Two parallel shafts in a robot's wrist, 30 mm apart, must turn at the same speed in opposite directions. This job is for the gears that join them.

- Along the shafts, the first has its shoulder at 0 and a circlip at 20 mm. The second has a circlip at 10 mm, and at 30 mm its gear rests on the inner ring of a sealed ball bearing, 12 x 24 x 6 mm.
- Around the first shaft there is a 22 mm hole from 0 to 8 mm, and around the second a 21 mm hole from 25 to 30 mm. The gears turn inside them.
- Both seats are 12 mm across, with a 4 mm key 12 mm long.
- Peak torque 8 N m, constantly reversing, up to 3,000 rpm.
- Play between the teeth about 0.04 mm.
- Grease lubrication in a closed chamber.
- Two gears per robot, 4,000 a year. One part number is preferred.

Equal speeds at 30 mm centres call for two equal gears: module 1 with 30 teeth each. The two seats overlap only from 10 to 20 mm. So the teeth fill the last 10 mm of a gear 20 mm long, and a 20 mm hub fills the rest. Turned end for end, the same gear fits both shafts.

The hub ends in a short step. The bearing's inner ring is only about 15 mm across, so a flat 20 mm end would reach some 2 mm over the standing seal all round and could rub on it. The last 0.5 mm of the hub is therefore turned down to 14.5 mm, so that it touches the inner ring alone.

The tooth force is 8 / 0.015 = 533 N. On a 10 mm face that makes roughly 150 MPa of bending at the root. Case-hardened 16MnCr5 stands that in both directions and resists wear. The teeth are hobbed, hardened and then ground, which holds the small play.

The bore runs the full 20 mm, so the 12 mm key lies wholly inside it. The hub keeps 2.2 mm of steel over the keyway, and under the teeth there are almost 6 mm. Only the 14.5 mm step is cut through, since the keyway reaches 7.8 mm from the axis and the step 7.25 mm. That does no harm: the key ends short of the step, and the rest of the step still bears on the inner ring.

The model, in CadQuery:

```python
"""Transfer gear."""

import math
import cadquery as cq

BACKLASH = 0.02
LEAD_IN = 0.3

m, teeth_count = 1, 30
face = (10, 20)
hub = [(14.5, 0.5), (20, 10)]  # diameter, upper end; the step clears the bearing's seal
bore, length = 12, 20
key_width, key_depth = 4, 1.8  # DIN 6885 by shaft: width, depth in hub


def polar(r, angle):
    return r * math.cos(math.radians(angle)), r * math.sin(math.radians(angle))


pressure = math.radians(20)
pitch_r = m * teeth_count / 2
base_r, root_r, tip_r = pitch_r * math.cos(pressure), pitch_r - 1.25 * m, pitch_r + m


def half_tooth(r):
    roll = math.acos(min(base_r / r, 1))
    return math.degrees((math.pi / 2 - BACKLASH) * m / (2 * pitch_r) + math.tan(pressure) - pressure - math.tan(roll) + roll)


radii = (root_r, base_r, pitch_r, tip_r)
teeth = [[[polar(r, 360 * k / teeth_count + side * half_tooth(r)) for r in radii] for side in (-1, 1)] for k in range(teeth_count)]

rim = cq.Workplane("XY", origin=(0, 0, face[0])).moveTo(*teeth[-1][1][0])
for rising, falling in teeth:
    rim = (
        rim.lineTo(*rising[0])
        .lineTo(*rising[1])
        .threePointArc(rising[2], rising[3])
        .lineTo(*falling[3])
        .threePointArc(falling[2], falling[1])
        .lineTo(*falling[0])
    )
wheel = rim.close().extrude(face[1] - face[0])

# stepped hub below the teeth
(seat_d, seat_end), (hub_d, hub_end) = hub
wheel = wheel.union(
    cq.Workplane("XZ")
    .polyline([
        (0, 0),
        (seat_d / 2 - LEAD_IN, 0),
        (seat_d / 2, LEAD_IN),
        (seat_d / 2, seat_end),
        (hub_d / 2 - LEAD_IN, seat_end),
        (hub_d / 2, seat_end + LEAD_IN),
        (hub_d / 2, hub_end),
        (0, hub_end),
    ])
    .close()
    .revolve(360, (0, 0, 0), (0, 1, 0))
)

# bore, chamfered at both ends
wheel = wheel.cut(
    cq.Workplane("XZ")
    .polyline([
        (0, 0),
        (bore / 2 + LEAD_IN, 0),
        (bore / 2, LEAD_IN),
        (bore / 2, length - LEAD_IN),
        (bore / 2 + LEAD_IN, length),
        (0, length),
    ])
    .close()
    .revolve(360, (0, 0, 0), (0, 1, 0))
)

# keyway
wheel = wheel.cut(
    cq.Workplane("XY").box(bore / 2 + key_depth, key_width, length, centered=(False, True, False))
)

result = wheel
```
